- Ties a track beam to the side plate of a tracked mower, and anchors the M12 screw that tensions the track.
- It stands square to the beam. Datum: the side plate's outer face, and the beam's centreline.
- Side plate: its lower edge is 30 mm up.
- Inner beam plate: 21 to 25 mm out, top edge 58 mm up.
- Outer beam plate: 105 to 109 mm out, topped at 26 mm. The beam is open on top between the two plates here.
- Screw: 65 mm out, 41 mm up, along the beam, with an 18 mm nut on each face. A spanner must reach both.
- Room: the track's edge runs 10 mm from the side plate. Its inner face is 100 mm up, and its guide lugs reach down to 75 mm, between 46 and 84 mm out.
- Load: 3.3 kN along the screw if the wheel's axle bolt is left loose.
- Mud and stones. 600 a year.

One flat plate can do both jobs if it reaches over the inner beam plate and down between the two. It is laser-cut from 6 mm mild steel and welded in.

A 4.6 mm slot straddles the inner plate and locates the gusset by one side. A tongue fills the space to the outer plate and dips to 8 mm above the centreline, so the weld there ties both beam plates together.

Against the side plate the gusset runs up to 158 mm as a strip 6 mm wide. This passes the track's edge with 4 mm to spare and gives a 128 mm weld line, from the side plate's lower edge up. The top edge then slopes down under the guide lugs.

The screw has a 13 mm hole with over 10 mm of steel around it. Beside it the outline stops 17 mm from the screw. A spanner lies flat along either face and comes in over the low outer plate, so it is the beam's open top that lets it reach the nuts. The load bends the plate across its thickness, so that case needs a test.

CAD program (build123d, mm):

```python
"""Tension gusset. Its tongue dips between the two beam plates (the cheeks), and ties them."""

from math import acos, sin, tan
from build123d import *

PLATE = 4
HEAVY = 6
CLEAR = {4: 4.5, 5: 5.5, 6: 6.6, 8: 9, 10: 11, 12: 13, 16: 16.5}  # clearance holes
TRACK_Y = 355
SIDE_Y = 286
BEAM_IN = 40
BEAM_HALF_H = 22
CHEEK_BACK = 58
BEAM_OUT, BEAM_TOP = BEAM_IN + PLATE, BEAM_HALF_H + PLATE
BEAM_GAP = TRACK_Y - BEAM_OUT - SIDE_Y - PLATE
SCREW_V = 41


def outline(*corners):
    """A face through corners (x, y) or (x, y, radius)."""
    points, runs = [Vector(c[0], c[1]) for c in corners], []
    for k, (corner, here) in enumerate(zip(corners, points)):
        if len(corner) < 3:
            runs.append((here, None, here))
            continue
        back, on = (points[k - 1] - here).normalized(), (points[(k + 1) % len(points)] - here).normalized()
        half, r = acos(back.dot(on)) / 2, corner[2]
        runs.append((here + back * (r / tan(half)), here + (back + on).normalized() * (r / sin(half) - r), here + on * (r / tan(half))))
    edges = []
    for (start, middle, end), following in zip(runs, runs[1:] + runs[:1]):
        if middle is not None:
            edges.append(Edge.make_three_point_arc(start, middle, end))
        if (following[0] - end).length > 1e-6:
            edges.append(Edge.make_line(end, following[0]))
    face = Face(Wire(edges))
    return face if face.normal_at().Z > 0 else -face


def rounded(xs, ys, r):
    return outline((xs[0], ys[0], r), (xs[1], ys[0], r), (xs[1], ys[1], r), (xs[0], ys[1], r))


CHEEK_SLOT = rounded((BEAM_GAP, BEAM_GAP + PLATE + 0.6), (0, CHEEK_BACK + 0.6), 0.4)  # straddles the inner beam plate, and locates the gusset by one side

middle, tongue = BEAM_GAP + BEAM_OUT, BEAM_IN - 0.3
with BuildPart() as gusset:
    with BuildSketch():
        add(outline((0, BEAM_TOP), (middle - tongue, BEAM_TOP), (middle - tongue, 8, 2), (middle + BEAM_IN, 8, 2), (middle + BEAM_IN, BEAM_TOP), (middle + BEAM_OUT, BEAM_TOP), (middle + BEAM_OUT, 31), (middle + 17, 36, 4), (middle + 17, 56, 8),
                    (middle - 15, 60, 10), (6, 88, 4), (6, 158), (0, 158)))
        add(CHEEK_SLOT, mode=Mode.SUBTRACT)
        with Locations((middle, SCREW_V)):
            Circle(CLEAR[12] / 2, mode=Mode.SUBTRACT)
    extrude(amount=HEAVY)

result = gusset.part
```
